Heights are from the press frame's flat pad.

- Job: the fixed nut of a screw adjuster. It stands unfastened on the pad, round a 24 mm hole.
- Screwed head: M32 × 1.5 right-hand, threaded from 5 to 17 mm at its lowest setting. Its shoulder, 42.4 to 49 mm across, must stop at 26 mm; a 42.4 mm neck hangs 5.8 mm below that.
- Stop ring on the head's nose: 33.6 mm across, top face at 4 mm when lowest. It must end the lift after 4.5 mm.
- Keep 8 mm of thread engaged throughout.
- An M5 × 6 set screw with a brass tip locks the head's thread at any setting and stays below the surface.
- Grease arriving above the thread must reach all of it and escape below.
- Spanner: 41 mm, jaw 14 mm thick.
- Load: 5 kN and 15 N m; occasionally 12.5 kN and 37.5 N m.
- Ink and solvent about; 240 a year.

The stops fix the height: the top is at 26 mm, and the recess floor at 4 + 4.5 = 8.5 mm. A socket 42.7 mm wide and 6.2 mm deep clears the neck, which leaves 11.3 mm of thread.

C45 bar, turned to 45 mm and blackened, suits the load. The foot bears from 37 to 44 mm, well outside the thread, so its friction resists turning.

The flats are 40.8 mm apart and stop at 18.5 mm. Above 19.8 mm they would break into the socket. The lock screw enters at 14.5 mm, where the head has full thread at every setting. It sits on the round side, which has 6.5 mm of wall against 4.4 mm at the flats.

Two 3 mm flutes at 15.5 mm radius carry grease down the thread. They are drilled before boring, while the drill still has solid metal all round. A shallow waist, 44.2 mm across, runs round the outside.

The model, in CadQuery:

```python
"""Body."""

import cadquery as cq

EDGE, FINE_EDGE = 0.5, 0.3  # chamfers
THREAD_D = 32
LIFT = 4.5  # three turns, from the collar's shoulder on the body to the stop ring in the foot
BODY_D, BODY_H = 45, 26
FLATS, FLAT_H = 40.8, 18.5  # for an ISO 3318 spanner, size 41
WAIST_D, WAIST_Z, WAIST_W = 44.2, 6, 8
RECESS_D = 36  # room of the stop ring; the foot bears so far out that it grips more than the thread
SOCKET_D, SOCKET_L = 42.7, 6.2  # takes the collar's neck
FLUTES, FLUTE_D, FLUTE_R = 2, 3, 15.5  # lead the grease along the whole thread
LOCK_Z = 14.5
SPIGOT_L = 25.5
STOP_T = 1.5
STOP_MARGIN = 2
LOCK_D = 5
STOP_Z = STOP_MARGIN - SPIGOT_L
RECESS_L = BODY_H + STOP_Z + STOP_T + LIFT

ramp = (BODY_D - WAIST_D) / 2
waist = (
    cq.Workplane("XZ")
    .polyline([
        (BODY_D / 2, WAIST_Z),
        (BODY_D / 2, WAIST_Z + WAIST_W),
        (WAIST_D / 2, WAIST_Z + WAIST_W - ramp),
        (WAIST_D / 2, WAIST_Z + ramp),
    ])
    .close()
    .revolve(360, (0, 0, 0), (0, 1, 0))
)
flats = (
    cq.Workplane("XY")
    .rect(3 * BODY_D, 2 * BODY_D)
    .rect(2 * BODY_D, FLATS)
    .extrude(FLAT_H)
)
# M5 for the lock screw
lock = cq.Workplane("YZ").center(0, LOCK_Z).circle(LOCK_D / 2).extrude(-BODY_D)

body = (
    cq.Workplane("XY")
    .circle(BODY_D / 2)
    .extrude(BODY_H)
    .cut(waist)
    .faces(">Z").workplane()
    .cboreHole(THREAD_D, SOCKET_D, SOCKET_L)
    .faces("<Z").workplane()
    .hole(RECESS_D, RECESS_L)
    .faces(">Z").workplane()
    .polarArray(FLUTE_R, 90, 360, FLUTES)
    .hole(FLUTE_D)
    .faces("<Z").edges().chamfer(EDGE)
    .faces(">Z").edges().chamfer(FINE_EDGE)
    .cut(flats)
    .cut(lock)
)

result = body
```
